An open-fronted housing for controls hangs on the left side of a mobile machine's mast. Its datum is the middle of its back, x to the right and y up. The mast's flat side covers the back from x = 26 rightward, with M6 threads at x = 40 and 110, y = ±202, and a 44 mm cable opening at (75, -165). Inside go a mounting plate of 270 x 310 whose units rise 110 from the back, and a front panel of 296 x 449 with its face at 148, a screen 30 deep behind it and M5 threads in its upper and lower lips at x = ±100, 132 from the back. A stop button and a key switch, for 22 mm holes, must be reached from the left. Contents weigh about 7 kg and give off 30 W; a buzzer inside must be heard. Dusty hall, 150 a year.

I fold the box from one laser-cut blank of 1.52 mm DC01: a back of 300 x 453 with four walls 158 deep. The panel then slips in with 0.4 mm at each edge for the paint and sits 10 mm behind the rim, which shields the screen. Behind the screen 8 mm remain to the tallest unit.

Holes for the four M6 bolts and the 44 mm cable opening match the mast. The panel's screws enter through the top and bottom walls, so its face stays clear. The left wall has two 22.3 mm holes, for the stop button at y = 125 and the key switch at y = -150.

Walls and panel offer 0.37 m². At 5 W/m²K, 30 W warms them by about 16 K, so no fan is needed. Fifteen slots of 5 x 60 in the underside let air and the buzzer's sound through, while the top stays closed to dust.

The model, in FreeCAD:

```python
"""Control box."""

import math
import FreeCAD as App
import Part
from FreeCAD import Vector

X, Y, Z = Vector(1, 0, 0), Vector(0, 1, 0), Vector(0, 0, 1)

GA16 = 1.52  # sheet
BEND_R = {GA16: 1.5}  # inside radius of a fold
CLEAR = {5: 5.5, 6: 6.6}  # ISO 273, medium
EDGE_BREAK = 0.3  # brushed onto the outer sheets that are too large for the tumbler
WAY_D = 44  # holes for the looms, each with a grommet
VENT, VENT_PITCH = (5, 60), 15  # slots for air, too narrow for a finger
BOX_DEPTH, BOX_Y, BOX_Z = 158, (20, 320), (1207, 1660)  # depth, and limits along the machine's length and height: here they give the width (x) and the height (y)
BOX_W, BOX_H = BOX_Y[1] - BOX_Y[0], BOX_Z[1] - BOX_Z[0]
BOX_BOLTS = [(x, y) for x in (40, 110) for y in (-202, 202)]
BOX_WAY = (75, -165)  # cable way
PANEL_SCREW = 132
PANEL_SCREW_X = (-100, 100)
BOX_VENTS = [(k * VENT_PITCH, 70) for k in range(-7, 8)]  # in its underside, for air and the buzzer
BUTTON_HOLE = 22.3
STOP_AT, KEY_AT = (125, 96), (-150, 96)  # mushroom button and key switch on the box's left wall, each as (y, z)


def near(a, b):
    return abs(a - b) < 1e-3


def block(xs, ys, zs):
    """A box between limits."""
    sizes = [abs(b - a) for a, b in (xs, ys, zs)]
    return Part.makeBox(*sizes, Vector(min(xs), min(ys), min(zs)))


def drill(d, depth, spots, way=Z):
    """Holes that start at the spots."""
    return [Part.makeCylinder(d / 2, depth, Vector(*spot), way) for spot in spots]


def break_cut_edges(sheet, size):
    """Chamfers a sheet's outline and cut-outs on both its sides; round holes, and edges that close a corner, stay square."""
    bend = BEND_R[GA16] + GA16
    lap_x = (BOX_W / 2 - bend + BOX_W / 2 - GA16 - 0.25) / 2
    rims = []
    for edge in sheet.Edges:
        c = edge.CenterOfMass
        x, y = abs(c.x), abs(c.y)
        top = near(c.z, BOX_DEPTH) and edge.Length > 2 * GA16
        side_end = near(x, BOX_W / 2) and y > BOX_H / 2 - bend
        lap_foot = near(c.z, bend) and near(x, lap_x)
        vent = (
            (near(c.y, -BOX_H / 2) or near(c.y, GA16 - BOX_H / 2))
            and x < 7.5 * VENT_PITCH
            and abs(c.z - 70) < VENT[1] / 2 + 1
        )
        if top or side_end or lap_foot or vent:
            rims.append(edge)
    return sheet.makeChamfer(size, rims)


def window(w, h, r, depth, spots):
    """Rounded slots through the wall at the low y side, each spot as (x, z)."""
    slot = Part.makeBox(w, depth, h, Vector(-w / 2, -BOX_H / 2, -h / 2))
    corners = [e for e in slot.Edges if near(e.CenterOfMass.y, depth / 2 - BOX_H / 2)
               and near(abs(e.CenterOfMass.x), w / 2) and near(abs(e.CenterOfMass.z), h / 2)]
    slot = slot.makeFillet(r, corners)
    return [slot.translated(Vector(x, 0, z)) for x, z in spots]


def folded(w, length, t, high):
    """A floor with a wall folded up on each x side."""
    r = BEND_R[t]
    edge = r + t
    x, y = w / 2 - edge, -length / 2
    c = math.sqrt(0.5)

    def line(a, b):
        return Part.LineSegment(Vector(a[0], y, a[1]), Vector(b[0], y, b[1])).toShape()

    def bend(side, radius):
        return Part.Arc(
            Vector(side * (x + radius), y, edge),
            Vector(side * (x + radius * c), y, edge - radius * c),
            Vector(side * x, y, edge - radius),
        ).toShape()

    section = [
        line((-w / 2, high), (-w / 2, edge)),
        bend(-1, edge),
        line((-x, 0), (x, 0)),
        bend(1, edge),
        line((w / 2, edge), (w / 2, high)),
        line((w / 2, high), (w / 2 - t, high)),
        line((w / 2 - t, high), (w / 2 - t, edge)),
        bend(1, r),
        line((x, t), (-x, t)),
        bend(-1, r),
        line((t - w / 2, edge), (t - w / 2, high)),
        line((t - w / 2, high), (-w / 2, high)),
    ]
    return Part.Face(Part.Wire(section)).extrude(Y * length)


def tray(w, length, t, high):
    """A floor with four walls folded up; the corners close to 0.25."""
    edge = BEND_R[t] + t
    floor = folded(w, length - 2 * edge, t, high)
    parts = [folded(length, w - 2 * edge, t, high).rotated(Vector(0, 0, 0), Z, 90)]
    for side in (-1, 1):
        parts.append(block((side * w / 2, side * (w / 2 - t)), (-length / 2, length / 2), (edge, high)))
        parts.append(block((t + 0.25 - w / 2, w / 2 - t - 0.25), (side * length / 2, side * (length / 2 - t)), (edge, high)))
    return floor.multiFuse(parts).removeSplitter()


edge_break = EDGE_BREAK

box = tray(BOX_W, BOX_H, GA16, BOX_DEPTH)
holes = drill(CLEAR[6], GA16, BOX_BOLTS)
holes += drill(WAY_D, GA16, [BOX_WAY])
holes += drill(CLEAR[5], BOX_H, [(x, -BOX_H / 2, PANEL_SCREW) for x in PANEL_SCREW_X], Y)
holes += window(*VENT, 2, GA16, BOX_VENTS)
holes += drill(BUTTON_HOLE, GA16, [(-BOX_W / 2, *STOP_AT), (-BOX_W / 2, *KEY_AT)], X)
box = box.cut(holes)
box = break_cut_edges(box, edge_break)

result = box
Part.show(result)
```
